A toy quadcopter's battery is changed through its tail, and this door closes the opening and keeps the 66 g pack pressed forward. Taking x across, y rearward and z up from the shells' joint, the opening is 36.5 mm wide and reaches up to z 15 in a 1.2 mm wall whose outer face leans from y 68 at z 0 to y 67.8 at z 15, and it runs on through the floor to y 62.8; seats for 2 mm hinge pegs lie at y 65.4, z -11.75, from 18.6 to 20.2 mm either side of centre, and a foam block 14.8 mm long, glued to the door, must bear on the pack's end at y 52. The door has to open with one finger, at no more than 10 N, and swing 185°, to hang below the floor against two lugs; we need 30,000 a year for outdoor use, and there is free room inside back to y 54 above z 8.

A loose latch or a metal spring would add a piece to fit, so hinge, panel and catch are one ABS moulding. The panel is 1.2 mm thick and 36.1 mm wide, which leaves 0.2 mm a side. Its inner face at y 66.5 would squeeze the 14.8 mm foam by only 0.3 mm. That is too little to keep the pack pressed: play at the pegs and the barb takes about half of it, and packs vary in length by more than the rest. So I have asked the foam's designer for a block 17 mm long. It would reach to y 49.5 if it were free, so the pack's end at y 52 squeezes it by 2.5 mm. The door takes it unchanged: in the swing the block's top corner rises to z 12, below the opening's edge at z 15. The model below holds only the door's moulding, without any foam. The foot is rounded to 2.3 mm about the pegs, so that it can roll through the 185° swing.

The catch is a hairpin 9 mm wide and 1.7 mm thick. It runs inward to y 55 and back, which gives the stiff plastic length to bend. Its barb stands 0.8 mm above the opening's edge, 0.1 mm behind the wall. A tab stands 1.2 mm out of the tail for the finger. I estimate 6 N to free it, still to be tested.

The hairpin is open toward the outside, so a plain blade of the mould forms its inside.

The model, in build123d:

```python
"""Battery door."""

from build123d import *

WALL = 1.2
TAIL_Y = 68
BAY_HALF = 18.25
HINGE_Y, HINGE_Z, PEG_D, DOOR_R, DOOR_TOP = 65.4, -11.75, 2, 2.3, 15
CATCH_HALF = 4.5
CATCH_T = 1.7
CATCH_BARB = 0.8
CATCH_TAB = 1
CATCH_BEND = (57.4, 10.9, 2.4)  # y, z and radius of the spring's bend


def block(x0, x1, y0, y1, z0, z1):
    (x0, x1), (y0, y1), (z0, z1) = sorted((x0, x1)), sorted((y0, y1)), sorted((z0, z1))
    return Solid.make_box(x1 - x0, y1 - y0, z1 - z0, Plane((x0, y0, z0)))


def rod(x, y, z0, z1, d):
    return Solid.make_cylinder(d / 2, abs(z1 - z0), Plane((x, y, min(z0, z1))))


CATCH_TOP = DOOR_TOP - 0.3
CATCH_FACE = TAIL_Y - WALL - 0.3
DOOR_IN = HINGE_Y + DOOR_R - WALL  # the 17 mm foam block is glued to this face


def catch_gap():
    """The inside of the door's hairpin spring."""
    y, z, r = CATCH_BEND
    r -= CATCH_T
    with BuildPart() as gap:
        with BuildSketch(Plane.YZ):
            with BuildLine():
                ThreePointArc((y, z + r), (y - r, z), (y, z - r))
                Polyline((y, z - r), (TAIL_Y + 4, z - r - 0.2), (TAIL_Y + 4, CATCH_TOP - CATCH_T), (HINGE_Y, CATCH_TOP - CATCH_T - 0.1), (y, z + r))
            make_face()
        extrude(amount=CATCH_HALF + 0.6, both=True)
    return gap.part


half, outside, tab = BAY_HALF - 0.2, HINGE_Y + DOOR_R, TAIL_Y + CATCH_TAB
y, mid, r = CATCH_BEND
with BuildPart() as door:
    with BuildSketch(Plane.YZ):
        with BuildLine():
            RadiusArc((HINGE_Y, HINGE_Z - DOOR_R), (outside, HINGE_Z), -DOOR_R)
            Polyline((outside, HINGE_Z), (outside, DOOR_TOP - 0.3), (DOOR_IN, DOOR_TOP - 0.3), (DOOR_IN, HINGE_Z))
            RadiusArc((DOOR_IN, HINGE_Z), (HINGE_Y, HINGE_Z - DOOR_R + WALL), DOOR_R - WALL)
            Line((HINGE_Y, HINGE_Z - DOOR_R + WALL), (HINGE_Y, HINGE_Z - DOOR_R))
        make_face()
    extrude(amount=half, both=True)
    for s in (1, -1):
        with Locations(Plane.YZ):
            add(rod(HINGE_Y, HINGE_Z, s * (half - 2), s * half, 2 * DOOR_R - 0.6))
            add(rod(HINGE_Y, HINGE_Z, s * half, s * (half + 2), PEG_D))
    add(block(-CATCH_HALF - 0.6, CATCH_HALF + 0.6, DOOR_IN - 1, TAIL_Y, mid, DOOR_TOP), mode=Mode.SUBTRACT)
    with BuildSketch(Plane.YZ):  # the spring catch
        with BuildLine():
            ThreePointArc((y, mid + r), (y - r, mid), (y, mid - r))
            Polyline((y, mid - r), (outside - 0.2, mid - r - 0.2), (outside - 0.2, mid), (tab, mid), (tab, CATCH_TOP - 0.05), (CATCH_FACE, CATCH_TOP),
                     (CATCH_FACE, DOOR_TOP + CATCH_BARB), (HINGE_Y, DOOR_TOP + CATCH_BARB), (HINGE_Y - 2.8, CATCH_TOP - 0.55), (y, mid + r))
        make_face()
    extrude(amount=CATCH_HALF, both=True)
    add(catch_gap(), mode=Mode.SUBTRACT)

result = door.part
```
